Four hand syringes lie side by side on the base of a classroom water-hydraulics model. This piece closes their holder from above. Datum: the middle of its underside, x toward the user, y across.

- Front wall: two upright tabs, 9 mm across and 3 mm thick, at x = −10, y = ±25.
- End walls: one tab each, 9 mm along x and 3 mm thick, at x = 0, y = ±48. Each tab is split to take a 2.3 mm screw with a 4.4 mm head.
- Syringe flanges: 1.4 mm thick, with wings 13.6 mm wide that rise 2 mm above the datum plane, at x = 9.5, y = ±12.5 and ±37.5.
- The base below is 105 mm wide and holds the flanges' lower wings.
- Pushing a plunger loads its flange with up to 30 N away from the user, and pulling with 18 N toward the user; half of each acts here.
- Dry indoor use with odd drips; 20,000 a year.

Everything this lid holds comes up from below, so it can be a flat plate with slots: 3 mm plywood, laser-cut, with no tool to pay for. It measures 28 × 105 mm, flush with the base's sides, with 5 mm corners.

The tab slots are 9.1 × 3.1 mm, 0.1 mm over the tabs. Sheets sold as 3 mm measure 2.8 to 3.2 mm, so PLY is set to each batch as measured before cutting, and the slots' width follows it. At the ends the 4.4 mm screw head laps over the 3.1 mm slot on both sides and clamps the lid.

The flange slots are 2.2 × 14 mm, looser, because moulded flanges vary. The wings stand 2 mm into the 3 mm plate, so they don't stick out on top. A push bears on the broad wood in front of the slot; behind it a strip of 3.4 mm is left. Pulled with 9 N over a 14 mm span, that strip sees 9 × 14/4 = 32 N·mm on 5.8 mm³, about 5.5 MPa, which plywood carries.

CAD program (FreeCAD, mm):

```python
"""Holder lid."""

import FreeCAD as App
import Part
from FreeCAD import Vector

PLY = 3
TAB = 9
SLOT_PLAY = 0.1  # both ways round a tab that a screw or a second plate holds
SLOT_W = PLY + SLOT_PLAY
SLOT_L = TAB + SLOT_PLAY
CONTROL_WING_W = 13.6
FLANGE_SLOT = 2.2
SEAT_PLAY = 0.4
BASE_L, BASE_W, BASE_R, BASE_FRONT = 230, 105, 5, -26.5
BASE_REAR = BASE_FRONT + BASE_L
HOLDER_L = 28
HOLDER_X = BASE_REAR - HOLDER_L / 2
WALL_X, WALL_TAB_Y = 179.5, 25
END_Y = 48
CONTROL_X, CONTROL_PITCH = 199, 25
CONTROL_Y = [(k - 1.5) * CONTROL_PITCH for k in range(4)]  # slew, bucket, stick, boom


def plate(length, width, x=0, y=0):
    """A block one ply thick, centred on x, y."""
    return Part.makeBox(length, width, PLY, Vector(x - length / 2, y - width / 2, 0))


def holder_slots(origin_x):
    """Base and lid have the same slots, for the wall, the two ends and the four barrel flanges."""
    slots = [plate(SLOT_W, SLOT_L, WALL_X - origin_x, y) for y in (-WALL_TAB_Y, WALL_TAB_Y)]
    slots += [plate(SLOT_L, SLOT_W, HOLDER_X - origin_x, y) for y in (-END_Y, END_Y)]
    slots += [plate(FLANGE_SLOT, CONTROL_WING_W + SEAT_PLAY, CONTROL_X - origin_x, y) for y in CONTROL_Y]
    return slots


lid = plate(HOLDER_L, BASE_W)
lid = lid.makeFillet(BASE_R, [e for e in lid.Edges if e.BoundBox.ZLength > PLY / 2])
lid = lid.cut(Part.makeCompound(holder_slots(HOLDER_X)))

result = lid
Part.show(result)
```
